Body of a model servo, between two covers. x runs from the middle toward the motor, z up from the base; mm.

- Seams: z 4.4 and 26.5. Bay opening: 41.2 x 20.5. Four 2 mm screws pass on 36.4 x 15.8.
- Motor, from below at x 9.8: 15.5 across, front face z 24.1, 5.0 boss, M1.6 threads at y ±5.3, 1.5 key hole at x 15.0. Its pinion, 3.84 across, spans z 25.6–27.6.
- Potentiometer, from below at x -9.9: 12 across, front face z 24.1, 4.0 bush 0.7 high, 3 mm shaft upward, screw ear 8.3 out at 35°, top z 19.6.
- Control board, from below: 35 x 17, z 5.2–6.0, stopped at that height while it is soldered to the motor.
- Gear pins, 1.5 across, tops at z 38.8: x 0.6 (15 long) and x 9.65 (10 long).
- Gear on the first pin: 15.66 across, z 26.15–27.35. Gear on the second: hollow, 8 wide inside, z 27.7–32.7.
- Output bearing at x -9.9: bore 5, z 29.95–32.45, 100 N sideways.
- 200,000 a year.

Everything hangs from or stands on one level, so I mould a 1.4 mm deck into a shell that is open at both ends. Glass-filled nylon gives the stiffness, and the core and cavity meet at the deck.

The short pin stands almost over the motor shaft. A tower therefore bridges the pinion, open toward the first gear, and carries the pin in a 4.3 mm boss that fits inside the hollow gear.

The output bearing sits on a 4.98 mm spigot, bored for the potentiometer's shaft. Its pedestal has a flat that clears the first gear by about 0.13 mm. That weakens it, so three gussets run to the walls and the foot is rounded.

Under the deck, a cradle 9 mm deep steadies the motor, and a 1.3 mm peg enters its key hole, so it can't go in reversed. A shallow ring locates the potentiometer, beside a post for its screw. Lips at the upper seam locate the top cover.

CAD program (build123d, mm):

```python
"""Middle case."""

import functools
import math
from build123d import *

CASE_L, CASE_W, CORNER_R = 40.7, 20.0, 1.2
LOWER_SEAM = 4.4
UPPER_SEAM = 26.5
SEAM_BREAK = 0.15
DRAFT, MIDDLE_DRAFT, BOTTOM_DRAFT, SHUT_DRAFT = 1.0, 0.6, 2.0, 3.0
SCREW_X = 36.4
SCREW_Y = 15.8
OUTPUT_X = -9.9
MESH_1 = (0.3, 10, 51, 0.05)
MESH_2 = (0.4, 9, 36, 0.04)
MESH_4 = (0.5, 10, 32, 0.06)
SHIFT = 0.4
SPREAD = 0.05  # the meshes with nylon teeth stand this much further apart, for moulding scatter and moisture
CENTRE_X = OUTPUT_X + MESH_4[0] * (MESH_4[1] + MESH_4[2]) / 2
SHORT_X = CENTRE_X + MESH_2[0] * (MESH_2[1] + MESH_2[2]) / 2 + SPREAD
MOTOR_X = CENTRE_X + MESH_1[0] * (MESH_1[1] + MESH_1[2]) / 2 + SPREAD
FACE_1 = 1.2
FACE_2 = 1.8
DECK = 25.5
DECK_T = 1.4
THRUST_H = 0.6
END_PLAY = 0.05
GEAR_GAP = 0.35
FIRST_Z = DECK + THRUST_H + END_PLAY
SECOND_Z = FIRST_Z + FACE_1 + GEAR_GAP
THIRD_Z = SECOND_Z + FACE_2 + GEAR_GAP
OUTPUT_Z = THIRD_Z + 0.1
PIN_D, PIN_TOP, CENTRE_PIN_L, SHORT_PIN_L, PIN_BOSS_D = 1.5, 38.8, 15, 10, 4.0
PIN_PRESS = 0.005
SPIGOT_PLAY = 0.02
BELL_TOP = 32.7
LOWER_BEARING = (5.0, 9.0, 2.5)  # MR95: 169 N static, against 100 N from teeth and horn at stall
LEAD_IN = 0.3
WALL, RIB_T, POST_R, ROOM_R, ROOT_R = 1.1, 0.9, 2.15, 0.35, 0.3
LIP_T, LIP_H, LIP_PLAY, LIP_GAP = 1.1, 0.8, 0.05, 5.2
SCREW_HOLE = 2.1
PILOT_D = 1.75
TOWER_D, TOWER_BOSS_D, TOWER_CEILING, TOWER_CLEAR = 7.2, 4.3, 28.0, 0.15
CRADLE_H, CRADLE_X, RIB_X, RIB_REACH = 9.0, 4.5, 13.2, 1.1
PEDESTAL_D, PEDESTAL_TOP_D, PEDESTAL_ROOT_R = 6.1, 5.9, 0.5
GUSSET_T, GUSSET_REACH, GUSSET_SLOPE = 1.0, 8.3, 27
MOTOR_D = 15.5
MOTOR_BOSS_D = 5.0
MOTOR_SCREW_Y = 10.6
MOTOR_SCREW_HOLE = 1.8
MOTOR_KEY_X = 5.2
MOTOR_KEY_D = 1.3
MOTOR_KEY_H = 1.7
POT_D, POT_H, POT_BUSH_D, POT_BUSH_H, POT_SHAFT_D = 12.0, 5.3, 4.0, 0.7, 3.0
POT_EAR_R, POT_EAR_ANGLE, POT_EAR_T, POT_EAR_W, POT_SCREW_L, POT_POCKET_H = 8.3, 35, 0.8, 4.0, 5, 2.0
BOARD_T = 0.8
BOARD_Z = LOWER_SEAM + LIP_H
DECK_UNDER = DECK - DECK_T
POT_EAR = Vector(POT_EAR_R, 0).rotate(Axis.Z, POT_EAR_ANGLE)


def slope(angle):
    return math.tan(math.radians(angle))


def level(z):
    return Plane.XY.offset(z)


def disc(z, d, x=0.0, y=0.0):
    with BuildSketch(level(z)) as plan:
        with Locations((x, y)):
            Circle(d / 2)
    return plan.sketch


def inset_at(z):
    """How far the case's outer wall has drawn in from the lower seam at height z."""
    if z < LOWER_SEAM:
        return (LOWER_SEAM - z) * slope(BOTTOM_DRAFT)
    return (min(z, UPPER_SEAM) - LOWER_SEAM) * slope(MIDDLE_DRAFT) + max(z - UPPER_SEAM, 0) * slope(DRAFT)


def case_plan(z, inset=0.0):
    """The case's outline at height z, or a line that runs inset inside it."""
    inset += inset_at(z)
    with BuildSketch(level(z)) as plan:
        RectangleRounded(CASE_L - 2 * inset, CASE_W - 2 * inset, max(CORNER_R - inset, ROOM_R))
    return plan.sketch


def corner_plan(z, r):
    """Four corner fields that reach r past the case screws."""
    with BuildSketch(level(z)) as plan:
        with GridLocations(SCREW_X + 2 * r, SCREW_Y + 2 * r, 2, 2):
            RectangleRounded(4 * r, 4 * r, r)
    return plan.sketch


def room_plan(z, post_r=POST_R):
    """The inside of the walls at height z, between the four screw posts."""
    inset = WALL + inset_at(z)
    with BuildSketch(level(z)) as plan:
        Rectangle(CASE_L - 2 * inset, CASE_W - 2 * inset)
        add(corner_plan(0, post_r), mode=Mode.SUBTRACT)
        at_wall = [v for v in plan.vertices() if min(CASE_L / 2 - abs(v.X), CASE_W / 2 - abs(v.Y)) < inset + 0.01]
        fillet(at_wall, ROOM_R)
    return plan.sketch


def room_plans(mouth, floor, draft):
    """A hollow's outlines at its mouth and its floor: the posts thicken toward the floor."""
    return [room_plan(mouth), room_plan(floor, POST_R + abs(floor - mouth) * slope(draft))]


def lip_plan(z, play, gap):
    """The lips that locate a seam, play inside the walls, between the posts; gap is a rectangle (x, length, width) kept free."""
    inset = WALL + inset_at(z)
    with BuildSketch(level(z)) as plan:
        Rectangle(CASE_L - 2 * (inset + play), CASE_W - 2 * (inset + play))
        Rectangle(CASE_L - 2 * (inset + LIP_T), CASE_W - 2 * (inset + LIP_T), mode=Mode.SUBTRACT)
        with GridLocations(SCREW_X, SCREW_Y, 2, 2):
            Rectangle(LIP_GAP, LIP_GAP, mode=Mode.SUBTRACT)
        with Locations((gap[0], 0)):
            Rectangle(*gap[1:], mode=Mode.SUBTRACT)
    return plan.sketch


def screw_plan(z, d):
    with BuildSketch(level(z)) as plan:
        with GridLocations(SCREW_X, SCREW_Y, 2, 2):
            Circle(d / 2)
    return plan.sketch


def board_ribs(z):
    """Four ribs on the long walls; the board lies against them when it is soldered to the motor."""
    inner = CASE_W / 2 - WALL - inset_at(z)
    with BuildSketch(level(z)) as plan:
        with GridLocations(2 * RIB_X, 2 * inner - RIB_REACH + WALL / 4, 2, 2):
            Rectangle(RIB_T, RIB_REACH + WALL / 4)
    return plan.sketch


def wheel_d(mesh):
    return mesh[0] * (mesh[2] + 2 - 2 * SHIFT)


def pinion_hollow():
    """The motor's centring hole in the deck, and the room of its pinion under the tower's roof."""
    with BuildPart() as hollow:
        extrude(disc(DECK_UNDER, MOTOR_BOSS_D + 0.05, MOTOR_X), amount=DECK_T)
        extrude(disc(DECK, MOTOR_BOSS_D + 0.05, MOTOR_X), amount=TOWER_CEILING - DECK, taper=SHUT_DRAFT)
    return hollow.part


def beside_pedestal(x):
    """The room beside a drafted face of the pedestal, x from the output's axis, with a round foot."""
    height = OUTPUT_Z - DECK
    with BuildSketch(Plane.XZ) as room:
        with Locations((OUTPUT_X, DECK)):
            Polygon((x, 0), (PEDESTAL_D, 0), (PEDESTAL_D, height), (x - height * slope(MIDDLE_DRAFT), height), align=None)
        fillet(room.vertices().group_by(Axis.Y)[0].sort_by(Axis.X)[0], PEDESTAL_ROOT_R)
    return room.sketch


def bearing_pedestal():
    """It carries the lower bearing, and has a flat that the first gear passes. Three gussets fall from its shoulder into the lips of the walls."""
    axis = Axis((OUTPUT_X, 0, 0), (0, 0, 1))
    with BuildPart() as pedestal:
        extrude(disc(DECK, PEDESTAL_D + 4 * PEDESTAL_ROOT_R, OUTPUT_X), amount=OUTPUT_Z - DECK)
        revolve(beside_pedestal(PEDESTAL_D / 2), axis, mode=Mode.SUBTRACT)
        extrude(beside_pedestal(LOWER_BEARING[0] / 2 + END_PLAY), amount=PEDESTAL_D, both=True, mode=Mode.SUBTRACT)
        with BuildSketch(level(DECK)):
            with Locations((OUTPUT_X, 0)):
                Rectangle(GUSSET_T, 2 * GUSSET_REACH)
                Rectangle(GUSSET_REACH, GUSSET_T, align=(Align.MAX, Align.CENTER))
        extrude(amount=OUTPUT_Z - DECK, taper=MIDDLE_DRAFT)
        with BuildSketch(Plane.XZ):
            with Locations((OUTPUT_X + PEDESTAL_TOP_D / 2, OUTPUT_Z)):
                Polygon((0, 0), (GUSSET_REACH, -GUSSET_REACH * slope(GUSSET_SLOPE)), (GUSSET_REACH, 0), align=None)
        revolve(axis=axis, mode=Mode.SUBTRACT)
    return pedestal.part


@functools.cache
def make_middle_case():
    lower_bearing_top = OUTPUT_Z + LOWER_BEARING[2]
    with BuildPart() as case:
        extrude(case_plan(LOWER_SEAM), amount=UPPER_SEAM - LOWER_SEAM, taper=MIDDLE_DRAFT)
        chamfer(case.edges().group_by(Axis.Z)[-1], SEAM_BREAK)
        # hollow from both ends to the gear deck; lips for the top cover; screw holes
        with BuildPart(mode=Mode.SUBTRACT) as room:
            loft(room_plans(LOWER_SEAM, DECK_UNDER, MIDDLE_DRAFT), ruled=True)
            fillet(room.edges().group_by(Axis.Z)[-1], ROOT_R)
        extrude(room_plan(UPPER_SEAM), amount=DECK - UPPER_SEAM, mode=Mode.SUBTRACT)
        beside_gear = (CENTRE_X, wheel_d(MESH_1), CASE_W)
        extrude(lip_plan(UPPER_SEAM, -WALL / 4, beside_gear), amount=DECK - UPPER_SEAM)
        extrude(lip_plan(UPPER_SEAM, LIP_PLAY, beside_gear), amount=LIP_H, taper=SHUT_DRAFT)
        extrude(screw_plan(UPPER_SEAM, SCREW_HOLE), amount=LOWER_SEAM - UPPER_SEAM, taper=-MIDDLE_DRAFT, mode=Mode.SUBTRACT)
        # tower that bridges the motor pinion, open toward the first gear; the short pin's boss stands whole on it
        with BuildSketch(level(DECK)):
            with Locations((SHORT_X, 0)):
                Circle(TOWER_D / 2)
            with Locations((CENTRE_X, 0)):
                Rectangle(wheel_d(MESH_1) + 2 * TOWER_CLEAR, CASE_W, mode=Mode.SUBTRACT)
        extrude(amount=TOWER_CEILING + WALL - DECK, taper=DRAFT)
        extrude(disc(TOWER_CEILING, TOWER_BOSS_D, SHORT_X), amount=BELL_TOP - END_PLAY - TOWER_CEILING, taper=DRAFT)
        # pedestal of the lower bearing, and its spigot with a lead-in
        add(bearing_pedestal())
        with BuildPart() as spigot:
            extrude(disc(OUTPUT_Z, LOWER_BEARING[0] - SPIGOT_PLAY, OUTPUT_X), amount=LOWER_BEARING[2])
            chamfer(spigot.edges().group_by(Axis.Z)[-1], LEAD_IN)
        extrude(disc(DECK, PIN_BOSS_D, CENTRE_X), amount=THRUST_H)
        # under the deck: boss of the centre pin, the motor's cradle and key, the potentiometer's pocket and post
        with BuildPart():
            cradle_d = MOTOR_D + 0.1
            extrude(disc(DECK_UNDER, cradle_d + 2 * WALL, MOTOR_X), amount=-CRADLE_H, taper=MIDDLE_DRAFT)
            with BuildSketch(level(DECK_UNDER)):
                with Locations((CRADLE_X, 0)):
                    Rectangle(CASE_L, CASE_L, align=(Align.MIN, Align.CENTER))
            extrude(amount=-CRADLE_H, mode=Mode.SUBTRACT)
            with BuildSketch(level(DECK_UNDER)):
                with Locations((CRADLE_X, 0)):
                    Rectangle(WALL, CASE_W - WALL - 2 * inset_at(DECK))
            extrude(amount=-CRADLE_H, taper=MIDDLE_DRAFT)
            extrude(disc(DECK_UNDER, PIN_BOSS_D, CENTRE_X), amount=PIN_TOP - CENTRE_PIN_L - WALL - DECK_UNDER, taper=DRAFT)
            with BuildPart(mode=Mode.SUBTRACT) as pocket:
                extrude(disc(DECK_UNDER, cradle_d, MOTOR_X), amount=-CRADLE_H, taper=-MIDDLE_DRAFT)
                fillet(pocket.edges().group_by(Axis.Z)[-1], 2 * ROOT_R)
        with BuildPart() as key:
            extrude(disc(DECK_UNDER, MOTOR_KEY_D, MOTOR_X + MOTOR_KEY_X), amount=-MOTOR_KEY_H)
            chamfer(key.edges().group_by(Axis.Z)[0], LEAD_IN)
        with BuildPart():
            extrude(disc(DECK_UNDER, POT_D + 0.1 + 2 * RIB_T, OUTPUT_X), amount=-POT_POCKET_H, taper=DRAFT)
            extrude(disc(DECK_UNDER, POT_EAR_W, OUTPUT_X + POT_EAR.X, POT_EAR.Y), amount=POT_EAR_T - POT_H, taper=DRAFT)
            extrude(disc(DECK_UNDER, POT_D + 0.1, OUTPUT_X), amount=-POT_POCKET_H, taper=-DRAFT, mode=Mode.SUBTRACT)
        extrude(board_ribs(BOARD_Z + BOARD_T), amount=DECK_UNDER + WALL / 4 - BOARD_Z - BOARD_T, taper=-MIDDLE_DRAFT)
        # holes through and into the deck
        add(pinion_hollow(), mode=Mode.SUBTRACT)
        for side in (1, -1):
            extrude(disc(DECK_UNDER, MOTOR_SCREW_HOLE, MOTOR_X, side * MOTOR_SCREW_Y / 2), amount=DECK_T, mode=Mode.SUBTRACT)
        extrude(disc(DECK_UNDER, POT_BUSH_D + 0.05, OUTPUT_X), amount=POT_BUSH_H + END_PLAY, mode=Mode.SUBTRACT)
        extrude(disc(lower_bearing_top, POT_SHAFT_D + 0.25, OUTPUT_X), amount=DECK_UNDER - lower_bearing_top, taper=-MIDDLE_DRAFT, mode=Mode.SUBTRACT)
        extrude(disc(DECK_UNDER - POT_H + POT_EAR_T, PILOT_D, OUTPUT_X + POT_EAR.X, POT_EAR.Y), amount=POT_SCREW_L, taper=MIDDLE_DRAFT, mode=Mode.SUBTRACT)
        for x, length, mouth in ((CENTRE_X, CENTRE_PIN_L, DECK + THRUST_H), (SHORT_X, SHORT_PIN_L, BELL_TOP - END_PLAY)):
            extrude(disc(mouth, PIN_D - PIN_PRESS, x), amount=PIN_TOP - length - mouth, mode=Mode.SUBTRACT)
            extrude(disc(mouth, PIN_D + LEAD_IN, x), amount=-LEAD_IN, taper=30, mode=Mode.SUBTRACT)
    return case.part


result = make_middle_case()
```
